Each end of a welded I beam, hung from a crane under water, needs closing. At one end a saw is bolted on through an adapter.

- Beam section: 406.4 mm deep and wide, flanges 38.1 mm, web 25.4 mm, all to be welded to this piece.
- The adapter takes six M24 bolts. From the section's centre they lie at x = ±140 mm and z = −105, 0 and +105 mm, with nuts on the beam's side.
- Load from saw and held pipeline, at twice the static value: about 74 kN down and 10 kNm of tipping.
- The other end carries only a welded lug for a guard bar. One design should serve both ends.
- Eight are needed a year.

The plate matches the beam's outline, 406.4 mm square, so no overhang catches on things. Flanges and web are welded to it.

Tipping bends the plate. About the lower edge, 10 kNm puts some 10.6 kN in each top bolt. That bolt stands 60 mm from the flange's inner face. Taking a 120 mm wide strip of 25.4 mm plate, 10.6 kN × 60 mm gives about 49 MPa, far below the yield of S355.

The outline is plasma cut. The six 25 mm holes are drilled after welding, since the weld pulls the plate and the adapter's pattern must still fit. The same plate closes the other end, where the holes stay empty.

CAD program (build123d, mm):

```python
"""End plate, drawn lying flat about the section's centre: the brief's z runs along Y here, and the thickness along Z."""

from build123d import *

T25 = 25.4
T38 = 38.1
CLEAR = {6: 6.6, 8: 9, 10: 11, 12: 13.5, 16: 17.5, 20: 22, 24: 25}
BEAM_W = 406.4
WEB_H = 330.2
FLANGE_T = T38
BEAM_H = WEB_H + 2 * FLANGE_T
INNER_BOLTS = [(x, z) for x in (-140, 140) for z in (-105, 0, 105)]


def holes(d, points):
    with Locations(*[tuple(p) for p in points]):
        Circle(d / 2, mode=Mode.SUBTRACT)


with BuildPart() as piece:
    with BuildSketch():
        Rectangle(BEAM_W, BEAM_H)
        holes(CLEAR[24], INNER_BOLTS)
    extrude(amount=T25)

result = piece.part
```
